Between a drone motor and the two halves of its pod goes this mount, which takes 17.2 N of lift and 0.4 N·m of torque and should help to cool the motor. From the motor's axis, with x pointing outward along the arm, the pod's M2.5 screws stand at (26, 0) and (-19.5, ±19.5) mm and pinch it in a 2 mm gap; the motor has M3 holes 19 mm apart on the 45° line and 25 mm apart on the 135° line, four 8 mm air and lead holes 12.5 mm out on the axes, and a 7 mm clip turning at its centre. Smaller motors with a 16 and 19 mm pattern should fit too, the pod is 44 mm wide inside except at its screws, and 4,000 are needed a year.

A flat piece with many holes is quickest to laser cut. Aluminium 5052 in 2 mm fills the pod's gap exactly and carries heat away from the motor. It is anodised.

Apart from its eyes the outline is 42 mm across at its widest, so it spreads over most of the pod's inside. Three round eyes, 5.6 mm across, stand out to the pod's screws and are pinched there. With the screws about 27 mm from the axis, 0.4 N·m comes to only some 5 N on each.

One pair of motor holes is round, at 19 mm. The other pair is slotted from 16 to 25 mm. The same plate therefore takes both patterns, and the round pair still centres the motor.

The 10 mm centre hole clears the turning clip by 1.5 mm all round. Four 8 mm holes continue the motor's own, for air and leads.

The model, in CadQuery:

```python
"""Motor plate. Aluminium, so that it also draws heat from the motor's base."""

import cadquery as cq

PLATE_T = 2
M3_CLEAR = 3.4
BOWL_SCREWS = [(-19.5, 19.5), (-19.5, -19.5), (26, 0)]
POD_SCREW_HOLE = 2.9
MOTOR_PLATE = [(26, 7, 3), (14, 16.5, 12), (-3, 21.5, 30), (-24, 19, 1)]  # the half on +y
MOTOR_PLATE_HOLE = 10
PLATE_EYE_D = 5.6
BASE_VENT_D, BASE_VENT_R = 8, 12.5  # the leads leave by the vent on +y
NEAR_PAIR, FAR_PAIR, PAIR_ANGLE = 19, 25, 45  # standard 19 and 25 mm M3 pattern
SMALL_PAIR = 16  # the motor plate's far pair is slotted in to the standard 16 and 19 mm pattern of 28 mm motors


def rounded_plate(corners, thickness):
    """A plate within the corners (x, y, radius)."""
    body = cq.Workplane("XY").polyline([c[:2] for c in corners]).close().extrude(thickness)
    for x, y, r in corners:
        body = body.edges(cq.selectors.NearestToPointSelector((x, y, thickness / 2))).fillet(r)
    return body


eyes = cq.Workplane("XY").pushPoints(BOWL_SCREWS).circle(PLATE_EYE_D / 2).extrude(PLATE_T)

plate = (
    rounded_plate(MOTOR_PLATE + [(x, -y, r) for x, y, r in MOTOR_PLATE[::-1]], PLATE_T)
    .union(eyes)
    .faces(">Z")
    .workplane(origin=(0, 0, 0))
    .hole(MOTOR_PLATE_HOLE)
    .pushPoints(BOWL_SCREWS)
    .hole(POD_SCREW_HOLE)
    .polarArray(BASE_VENT_R, 0, 360, 4)
    .hole(BASE_VENT_D)
    .polarArray(NEAR_PAIR / 2, PAIR_ANGLE, 360, 2)
    .hole(M3_CLEAR)
    .polarArray((FAR_PAIR + SMALL_PAIR) / 4, PAIR_ANGLE + 90, 360, 2)
    .slot2D((FAR_PAIR - SMALL_PAIR) / 2 + M3_CLEAR, M3_CLEAR)
    .cutThruAll()
)

result = plate
```
